- Magnetises one pole of a two-pole alternator rotor that runs at 3,000 rpm.
- The pole body is 64 wide and 146 long, covered with 0.5 of glass tape. A wider pole shoe, in one piece with it, begins 45 from the shaft axis; 0.5 of tape lies under it too.
- Each pole needs 1,500 ampere-turns at 4.7 A. The current may rise to 6 A.
- Toward the axis, the shaft's collar has a radius of 25.
- Outward, aluminium retainers close the rotor's round outside and hold the coil's long sides in, over 0.3 of aramid paper. Under the paper they leave the coil 59 from the pole's middle plane at 26 from the shaft axis, and 47 at 44.5, with a straight slope between.
- Along the shaft there is room for 105 either way from the pole's middle.
- Fan air passes over the ends.
- Two a rotor, 800 a year.

The shoe is wider than the pole, so a finished coil can't be slipped on. This one is wound in layers on the taped pole, from enamelled copper wire, and then varnished solid. At a radius of 50 mm the wire feels 314² × 0.05 = 4,900 m/s², and loose turns would rub.

1,500 ampere-turns at 4.7 A make 320 turns. Wire of 1.0 mm has 0.785 mm², so it carries 6.0 A/mm², or 7.6 at 6 A, in moving air.

The coil lies from 26 to 44.5 mm off the axis, 1 mm clear of the shaft's collar. Its section tapers to suit the round rotor: 26.5 mm thick near the shaft and 14.5 mm under the shoe. Both outer corners then lie about 64.6 mm from the axis. From the pole's middle plane they lie 32.5 + 26.5 = 59 mm and 32.5 + 14.5 = 47 mm, so the coil just fills the room under the retainers' paper. The section is 18.5 × 20.5 = 379 mm², and 320 wires of about 1.07 mm over the enamel need 366.

At its widest the coil measures 118 × 200 mm.

The model, in CadQuery:

```python
"""Field coil."""

import cadquery as cq

CORE_Z = (110, 250)
POLE_W = 64
COIL_SPAN = (26, 45)
COIL_BUILD = (27, 15)
POLE_WRAP = 0.5
DAMPER_T = 3


def oblong(size, r):
    """A rectangle with rounded corners."""
    return cq.Sketch().rect(*size).vertices().fillet(r).reset()


POLE_BODY = (POLE_W, CORE_Z[1] - CORE_Z[0] + 2 * DAMPER_T)
COIL_X, COIL_EYE = (COIL_SPAN[0], COIL_SPAN[1] - POLE_WRAP), [size + 2 * POLE_WRAP for size in POLE_BODY]
COIL_DEPTH = COIL_X[1] - COIL_X[0]

inner, outer = [oblong([size + 2 * build for size in POLE_BODY], build) for build in COIL_BUILD]

eye = (
    cq.Workplane("YZ", origin=(COIL_X[0], 0, 0))
    .placeSketch(oblong(COIL_EYE, POLE_WRAP))
    .extrude(COIL_DEPTH)
)

coil = (
    cq.Workplane("YZ", origin=(COIL_X[0], 0, 0))
    .placeSketch(inner, outer.moved(cq.Location(cq.Vector(0, 0, COIL_DEPTH))))
    .loft(ruled=True)
    .cut(eye)
)

result = coil
```
